- Job: close the cable opening in a generator room's steel floor, and let the installer bring the load cables up through it.
- Opening: 460 × 200 mm. Datum is its middle.
- The floor is 5 mm plate with four M6 threads at ±210 mm along and ±120 mm across.
- A 20 mm high steel rail runs along one long side, 160 mm from the middle.
- Cables are single-core. Each phase carries 1,624 A at 60 Hz and may pass through a hole of its own. Their number and size differ from site to site and aren't known at the factory.
- A fitter may tread on it: 1 kN.
- Indoors, 40 °C outside air, some damp from below.
- Quantity: 60 a year.

Single-core cables decide the material. A steel plate closed round one phase at 1,624 A would be magnetised to and fro 60 times a second and heat up. Aluminium isn't magnetic, so this is 5 mm 5052-H32 sheet, laser-cut and left bare.

It leaves the factory with no cable holes, because only the installer knows the cables; aluminium is easily drilled on site.

The plate is 500 × 270 mm. It laps the opening by 20 mm at the ends and 35 mm along the sides, where the four screws sit outside the opening. Its long edge stays 25 mm clear of the rail. The screw holes are 6.6 mm for M6.

Treading: 1 kN in the middle of the 200 mm span gives 50 N·m. On a strip 200 mm wide and 5 mm thick that is 60 MPa before drilling, well under the sheet's yield.

CAD program (OpenSCAD, mm):

```openscad
// Gland plate. Aluminium, so that no steel closes round one phase; it is drilled on site for the load cables.

$fn = 96;

CLEAR_M6 = 6.6;
CABLE_WAY = [460, 200];
RAIL_T = 5;
CORNER_R = 10;
eps = 0.01;

GLAND_SCREWS = [
    for (x = [-1, 1], y = [-1, 1])
        [x * (CABLE_WAY[0] / 2 - 20), y * (CABLE_WAY[1] / 2 + 20)]
];

u = CABLE_WAY[0] / 2 + 20;
v = CABLE_WAY[1] / 2 + 35;

module oblong(u, v, r) {
    offset(r = r)
        square([2 * (u - r), 2 * (v - r)], center = true);
}

module holes(d, start, end, at) {
    for (p = at)
        translate([p[0], p[1], start - eps])
            cylinder(d = d, h = end - start + 2 * eps);
}

difference() {
    linear_extrude(RAIL_T)
        oblong(u, v, CORNER_R);
    holes(CLEAR_M6, 0, RAIL_T, GLAND_SCREWS);
}
```
